This piece roofs an air shroud over two CPU heat sinks in a server. In mm: x across, y back from the fan wall, z up from the board.

1. Roof and join two tunnels, x = 0 to 83 and 151 to 234, back to y = 176. Gather air from fans at x = 25 to 285.
2. Close the left tunnel's side at x = 0, and the way from (0, 64) to a fan-wall slot at x = 19, open above z = 38.
3. It rests on flanges with tops at z = 74.5, along x = 83, 151 and 234, from (83, 35) to (151, 17) and from (234, 73) to (292, 23). The lid is at z = 77.
4. The left memory cover has its top at z = 37.25 and a flange face at x = -0.25 (y = 67 to 176, z = 25 to 37), with 4 mm holes at y = 85 and 165, z = 31.
5. Four 5 mm pegs at y = 7, x = 66, 86, 180 and 263 take 2 N.
6. Turn some low air left, above 6 mm parts.
7. 200 Pa, 60 °C, UL 94 V-0; 20,000 a year.

A large, lightly loaded surface suits flame-retardant polycarbonate film, 0.5 mm thick, cut in one stroke of a steel-rule die and folded warm.

The roof narrows towards the fans on the left, so the side wall and the slanting cheek spread apart in the flat and can both fold from it. A 9 × 26 mm notch leaves the right roof's inner rear corner open.

The wall's two 4 mm holes pin it to the cover's flange for welding. The cheek stands on the cover with a foot 11 mm wide, and ends in a tab 3 mm deep and 20 mm high for the slot.

The peg holes are 6 mm, for 0.5 mm of play all round. The film in front of each is 4 mm wide: 2 N / (2 × 4 × 0.5 mm²) = 0.5 MPa.

At the front the wall's lower edge rises to z = 11, over the parts. A vane there, 25 mm long at 30° to the fan wall, turns low air left. Two 14 × 6 mm windows take jig pegs.

CAD program (FreeCAD, mm):

```python
"""Deck. Both roofs and the bridge, with the left wall and the left cheek."""

import FreeCAD as App
import Part
from FreeCAD import Vector
from math import cos, degrees, radians, sin, tan

FILM = 0.5
FOLD_R = FILM  # inside; heat-set over a form in place of a scored crease, which no die here makes
CORNER_R = 0.8  # on the corners that no fold touches
RELIEF = 3  # beside a fold that ends at a corner
LAP = 12  # width of the welded flanges
INDEX_D, INDEX_YS = 4, (85, 165)  # index holes for the pins of the welding jigs
LENGTH, HEIGHT = 176, 75
TUNNEL_W, CENTRE_W = 83, 68
X1, X2, X3 = TUNNEL_W, TUNNEL_W + CENTRE_W, 2 * TUNNEL_W + CENTRE_W
DECK_Z = HEIGHT - FILM / 2
STEP_LEFT_Y = 59
MOUTH_LEFT, MOUTH_RIGHT = 20, 292
FLARE_LEFT_Y, FLARE_RIGHT_Y, LEG_Y = 64, 73, 23
BRIDGE_LEFT_Y, BRIDGE_RIGHT_Y = 35, 17
NOTCH_X, NOTCH_Y = X2 + 9, LENGTH - 26
HOLE_D, HOLE_Y, HOLE_XS = 6, 7, (66, 86, 180, 263)  # over the fan wall's pegs, which reach the lid and take the thrust
SLOT_L, SLOT_W, SLOT_Y, SLOT_XS = 14, 6, 68, (63, X2 + TUNNEL_W / 2)
TAB_L, TAB_LOW, TAB_HIGH = 3, 41, 61
EAR_X = 19  # where the left cheek turns
CHEEK_FOLD_FROM, CHEEK_FOLD_TO, CHEEK_TOP = 8, 51, 71
FOOT_W, FOOT_FROM, FOOT_BEVEL = 11, 5, 4
VANE_L, VANE_ANGLE, VANE_LOW = 25, 30, 11
VANE_TOP = 27  # the gap above it feeds the left memory bank
COVER_Z = 37
COVER_Y = 33
FOOT_Z = COVER_Z + FILM


def level(z):
    return App.Placement(Vector(0, 0, z), App.Rotation())


def side(x):
    return upright((x, 0), (x, 1))


def upright(start, end):
    """An upright plane that runs from start to end."""
    way = (Vector(*end) - Vector(*start)).normalize()
    up = Vector(0, 0, 1)
    return App.Placement(Vector(*start), App.Rotation(way, up, way.cross(up), "ZXY"))


def lying(plane, z):
    """The level plane at z with x along an upright plane, and y into the back of it."""
    return plane * App.Placement(Vector(0, z, 0), App.Rotation(Vector(1, 0, 0), -90))


def crossing(plane, x):
    """Where an upright plane passes x, seen from above."""
    way = plane.Rotation.multVec(Vector(1, 0, 0))
    return x, plane.Base.y + (x - plane.Base.x) * way.y / way.x


def tab(top, bottom):
    """An edge that stands against the fan wall, from the top down, with its tab."""
    return (0, top), (0, TAB_HIGH), (-TAB_L, TAB_HIGH), (-TAB_L, TAB_LOW), (0, TAB_LOW), (0, bottom)


def index(across, ys=INDEX_YS):
    """The index holes of a panel that runs with the air."""
    return [(y, across) for y in ys]


COVER_INDEX = index(COVER_Z - LAP / 2)  # through each wall and the lap of its cover; they set the cover's height
LEFT_CHEEK = upright((0, FLARE_LEFT_Y), (MOUTH_LEFT, 0))


class Panel:
    """A flat face of a blank. It is folded from the panel `on` along the first edge of its outline."""

    def __init__(self, plane, *outline, on=None, holes=()):
        self.plane, self.parent, self.holes, self.folds = plane, on, holes, []
        self.normal = plane.Rotation.multVec(Vector(0, 0, 1))
        self.points = [plane.multVec(Vector(*point)) for point in outline]
        area = sum(a[0] * b[1] - b[0] * a[1] for a, b in zip(outline, outline[1:] + outline[:1]))
        self.turn = 1 if area > 0 else -1  # counterclockwise or clockwise

    def edge(self, i):
        """The edge that ends at point i."""
        return Part.makeLine(self.points[i - 1], self.points[i])

    def inward(self, i):
        way = (self.points[i] - self.points[i - 1]).normalize()
        return self.normal.cross(way) * self.turn

    def set_back(self, i, distance):
        """Moves an edge inward, to where its fold begins."""
        inward = self.inward(i)
        for end, neighbour in ((i - 1, i - 2), (i, (i + 1) % len(self.points))):
            way = self.points[neighbour] - self.points[end]
            self.points[end] = self.points[end] + way * (distance / way.dot(inward))
        self.folds.append(i)

    def corners(self):
        """The corners that no fold touches."""
        touched = {k % len(self.points) for i in self.folds for k in (i - 1, i)}
        return [point for k, point in enumerate(self.points) if k not in touched]

    def film(self):
        """The panel as a flat piece of film, with round corners."""
        corners = self.corners()
        outline = [point - self.normal * (FILM / 2) for point in self.points]
        body = Part.Face(Part.makePolygon(outline + outline[:1])).extrude(self.normal * FILM)
        edges = [e for e in body.Edges if any((e.CenterOfMass - corner).Length < 0.01 for corner in corners)]
        body = body.makeFillet(CORNER_R, edges)
        for x, y in self.holes:
            start = self.plane.multVec(Vector(x, y, -FILM))
            body = body.cut(Part.makeCylinder(INDEX_D / 2, 2 * FILM, start, self.normal))
        return body


def folded(*panels):
    """The panels as one piece of film, with round corners and round folds."""
    radius, folds = FOLD_R + FILM / 2, []
    for panel in panels[1:]:
        parent = panel.parent
        middle = Part.Vertex((panel.points[0] + panel.points[1]) * 0.5)
        i = min(range(len(parent.points)), key=lambda k: parent.edge(k).distToShape(middle)[0])
        angle = 180 - degrees(parent.inward(i).getAngle(panel.inward(1)))
        parent.set_back(i, radius * tan(radians(angle / 2)))
        panel.set_back(1, radius * tan(radians(angle / 2)))
        folds.append((parent, i, panel, angle))

    pieces = [panel.film() for panel in panels]
    for parent, i, panel, angle in folds:
        inside = parent.normal * (1 if parent.normal.dot(panel.inward(1)) > 0 else -1)
        along = inside.cross(parent.inward(i))
        origin = parent.points[i]
        ends = (parent.points[i - 1], parent.points[i], *panel.points[:2])
        _, start, end, _ = sorted((point - origin).dot(along) for point in ends)
        corner = origin + along * start - inside * (FILM / 2)
        length, thickness = along * (end - start), inside * FILM
        section = Part.Face(Part.makePolygon(
            [corner, corner + length, corner + length + thickness, corner + thickness, corner]))
        pieces.append(section.revolve(origin + inside * radius, along, angle))
    return pieces[0].multiFuse(pieces[1:]).removeSplitter()


wall_y, cheek_l = FLARE_LEFT_Y + FILM, EAR_X / LEFT_CHEEK.Rotation.multVec(Vector(1, 0, 0)).x
_, ear_y = crossing(LEFT_CHEEK, EAR_X)
vane_plane = upright((0, COVER_Y), (cos(radians(VANE_ANGLE)), COVER_Y - sin(radians(VANE_ANGLE))))

roof = Panel(level(DECK_Z), (MOUTH_LEFT, 0), (MOUTH_RIGHT, 0), (MOUTH_RIGHT, LEG_Y), (X3, FLARE_RIGHT_Y),
             (X3, LENGTH), (NOTCH_X, LENGTH), (NOTCH_X, NOTCH_Y), (X2, NOTCH_Y), (X2, BRIDGE_RIGHT_Y),
             (X1, BRIDGE_LEFT_Y), (X1, LENGTH), (0, LENGTH), (0, FLARE_LEFT_Y))
wall = Panel(side(0), (wall_y, DECK_Z), (LENGTH, DECK_Z), (LENGTH, 0), (STEP_LEFT_Y, 0), (STEP_LEFT_Y, VANE_LOW),
             (COVER_Y, VANE_LOW), (COVER_Y, VANE_TOP), (wall_y, VANE_TOP), on=roof, holes=COVER_INDEX)
vane = Panel(vane_plane, (0, VANE_LOW), (0, VANE_TOP), (VANE_L, VANE_TOP), (VANE_L, VANE_LOW), on=wall)
cheek = Panel(LEFT_CHEEK, (CHEEK_FOLD_FROM, DECK_Z), (CHEEK_FOLD_TO, DECK_Z), (CHEEK_FOLD_TO, CHEEK_TOP),
              (cheek_l, CHEEK_TOP), (cheek_l, FOOT_Z), (0, FOOT_Z), (0, DECK_Z - RELIEF),
              (CHEEK_FOLD_FROM, DECK_Z - RELIEF), on=roof)
ear = Panel(side(EAR_X), (ear_y, FOOT_Z + FILM), (ear_y, CHEEK_TOP), *tab(CHEEK_TOP, FOOT_Z + FILM), on=cheek)
foot = Panel(lying(LEFT_CHEEK, FOOT_Z), (FOOT_FROM, 0), (cheek_l - FILM, 0), (cheek_l - FILM, -RELIEF),
             (cheek_l - FOOT_W + RELIEF, -FOOT_W), (FOOT_FROM + FOOT_BEVEL, -FOOT_W),
             (FOOT_FROM, FOOT_BEVEL - FOOT_W), on=cheek)

holes = [Part.makeCylinder(HOLE_D / 2, 2 * FILM, Vector(x, HOLE_Y, DECK_Z - FILM)) for x in HOLE_XS]
slots = []
for x in SLOT_XS:
    slot = Part.makeBox(SLOT_L, SLOT_W, 2 * FILM, Vector(x - SLOT_L / 2, SLOT_Y - SLOT_W / 2, DECK_Z - FILM))
    upright_edges = [e for e in slot.Edges if abs(e.Vertexes[0].Z - e.Vertexes[1].Z) > FILM]
    slots.append(slot.makeFillet(CORNER_R, upright_edges))

deck = folded(roof, wall, vane, cheek, ear, foot)
for cutter in holes + slots:
    deck = deck.cut(cutter)

result = deck
Part.show(result)
```
